Lift is needed over the bow payload of an underwater vehicle, in the space left in its chassis tray. Coordinates are (port, aft) in mm from the vehicle's middle; depths are below the deck.

- It joins the flat underside of the main float, at deck level.
- Net lift in sea water: at least 3.5 kg, down to 300 m.
- The tray's floor is 66 down. Leads up to 7.5 thick and ribs 13 high lie on it. Forward of -250 and outboard of ±220, leads climb from it to the tilt drive and the camera.
- Side walls: ±256. The propeller well's wall begins at -71 aft and reaches ±123 ahead of the bridge, its fore corners rounded by 78 or more.
- Camera recess: its walls reach ±72 and back to -140, with corners rounded by 30. Blocks beside it reach back to -323.
- Float posts: in bosses 24 across, at (±166, -329).
- Lifting-eye leg with its bolt: -20 to 40 port, from -107 aft.
- Bridge lugs with bolts: out to ±164, forward to -42.
- Sonar, 84 across, at (156, -55).
- Forty a year, each handled as one piece.

Lift at 300 m calls for rigid closed-cell foam rated for that depth, here 210 kg/m³. Routing it from sheet needs no mould, and the outline can follow every obstacle.

The float is 50 mm thick. That leaves 16 mm above the tray's floor, enough for the 7.5 mm leads and for the 13 mm ribs with 3 mm to spare. The plan area is about 99,000 mm², so the volume is 4.9 litres and the net lift 4.9 x (1.025 - 0.21) = 4.0 kg.

Two wings pass either side of the camera recess. A strip 18 mm wide joins them between the recess's wall and the lifting eye's leg, so the float is handled and bonded as one piece. Side walls and bolt heads keep about 4 mm of clearance. A 90 mm bore leaves 3 mm round the sonar and breaks out at the foam's aft edge.

The part in CadQuery (millimetres):

```python
"""Bow float. Bonded under the float, it fills the tray above the leads, over the payload.
x is port and y aft; z counts up from the ground that the vehicle stands on, with the deck at 374."""

import cadquery as cq

DECK_Z = 374
BOW_FLOAT_T = 50
BOW_FLOAT = [(44, -110, 10), (44, -76, 5), (70, -76, 30), (120, -46, 10), (176, -46, 10), (176, 50, 10), (252, 50, 10), (252, -250, 10),
             (200, -262, 20), (200, -312, 10), (84, -312, 10), (84, -128, 50)]
SONAR_X, SONAR_Y, SONAR_D = 156, -55, 84

# Port half, closed along the centreline
foam = (
    cq.Workplane("XY", origin=(0, 0, DECK_Z - BOW_FLOAT_T))
    .polyline([(0, BOW_FLOAT[0][1]), *[(x, y) for x, y, _ in BOW_FLOAT], (0, BOW_FLOAT[-1][1])])
    .close()
    .extrude(BOW_FLOAT_T)
)
for x, y, radius in BOW_FLOAT:
    corner = cq.selectors.NearestToPointSelector((x, y, DECK_Z - BOW_FLOAT_T / 2))
    foam = foam.edges("|Z").edges(corner).fillet(radius)

foam = foam.mirror("YZ", union=True)

# Sonar opening
sonar = (
    cq.Workplane("XY", origin=(SONAR_X, SONAR_Y, DECK_Z))
    .circle((SONAR_D + 6) / 2)
    .extrude(-BOW_FLOAT_T)
)

result = foam.cut(sonar)
```
